Each shoulder of a toy robot needs a fixed cover in front of the turning arm, two per toy and 400,000 a year. With the arm's axis as datum and y forward from the body's seam, the arm's round head, 25 mm across, ends at y 4.4 and leaves a round recess of 25.8 mm in front of it; the torso has a flat wall 3.8 mm inboard of the axis, with a part-round lug of 20.8 mm diameter that reaches past the axis and ends at y 6.2. A 2.3 mm tapping screw comes from behind along the axis and ends at y 11.8, and the cover must stay on when a child pulls at it.

One shape can serve both shoulders if it is the same above and below the axis. I make it so, and the left one is simply turned over: one mould instead of two.

The cap is a dome of 12.6 mm radius and 10 mm height, starting at y 4.7. That leaves 0.3 mm to the arm's head and the same to the recess round it. Its inner side is cut flat, about 0.5 mm off the torso's wall at the rim, and has an opening for the lug.

A central boss lands on the lug at y 6.2, so the screw clamps cap to torso and never pinches the arm. The screw goes 5.6 mm into a blind hole; the last 1.8 mm is its point, so 3.8 mm of full thread holds the cap. The visible face stays whole.

Moulded ABS with 1.6 mm walls, 1.1 mm on the flat side, takes the screw's thread well, and all features face the seam, so the mould needs no slide.

The model, in CadQuery:

```python
"""Shoulder cap front."""

import math
import cadquery as cq

WALL = 1.6
DRAFT = 0.0175  # 1 degree
PIN_DRAFT = 0.011  # 0.6 degrees, in holes for screws and axles
SEAM = 0.1
PILOT_D = 1.8
BOSS_D = 4.8
LUG = 1.5
SHOULDER = (34.5, 117.5)
SHOULDER_FLAT = 31
CAP_R = 12.6
CAP_Y = 4.7
CAP_H = 10


def polar(radius, angle):
    return radius * math.cos(math.radians(angle)), radius * math.sin(math.radians(angle))


def pin(y0, y1, d, draft=DRAFT):
    """A round along y that is d across at y0 and widens toward y1."""
    length = abs(y1 - y0)
    return cq.Solid.makeCone(
        d / 2, d / 2 + draft * length, length, cq.Vector(0, y0, 0), cq.Vector(0, y1 - y0, 0)
    )


def pilot(mouth, floor):
    """A hole along y for a tapping screw, which has its size 3 under the mouth."""
    way = math.copysign(1, mouth - floor)
    return pin(floor, mouth + way, PILOT_D - 2 * PIN_DRAFT * (abs(mouth - floor) - 3), PIN_DRAFT)


def dome(radius, height, skirt=0.0):
    """Half an ellipsoid on y = CAP_Y, with a drafted skirt below it."""
    curve = [(radius * c, CAP_Y + height * s) for c, s in (polar(1, a) for a in range(2, 90, 11))]
    curve.append((0, CAP_Y + height))
    return (
        cq.Workplane("XY")
        .moveTo(0, CAP_Y - skirt)
        .lineTo(radius + DRAFT * skirt, CAP_Y - skirt)
        .lineTo(*curve[0])
        .spline(curve[1:], includeCurrent=True)
        .close()
        .revolve(360, (0, 0, 0), (0, 1, 0))
    )


def cap_form(depth):
    flat = SHOULDER_FLAT - SHOULDER[0] + SEAM + depth * 0.7
    beyond_flat = (
        cq.Workplane("XY")
        .polyline([(-20, -2), (flat, -2), (flat + DRAFT * 22, 20), (-20, 20)])
        .close()
        .extrude(20, both=True)
    )
    return dome(CAP_R - depth, CAP_H - depth, depth).cut(beyond_flat)


seat = CAP_Y + LUG

# passes the torso's lug
cap_way = (
    cq.Workplane("XY")
    .box(5, seat, 2 * (CAP_R - 2), centered=(False, False, True))
    .translate((-5, 0, 0))
)

cavity = cap_form(WALL).cut(cq.Workplane(obj=pin(seat, 20, BOSS_D + 0.4)))

result = (
    cap_form(0)
    .cut(cavity)
    .cut(cap_way)
    .cut(cq.Workplane(obj=pilot(seat, seat + 6.6)))
)
```
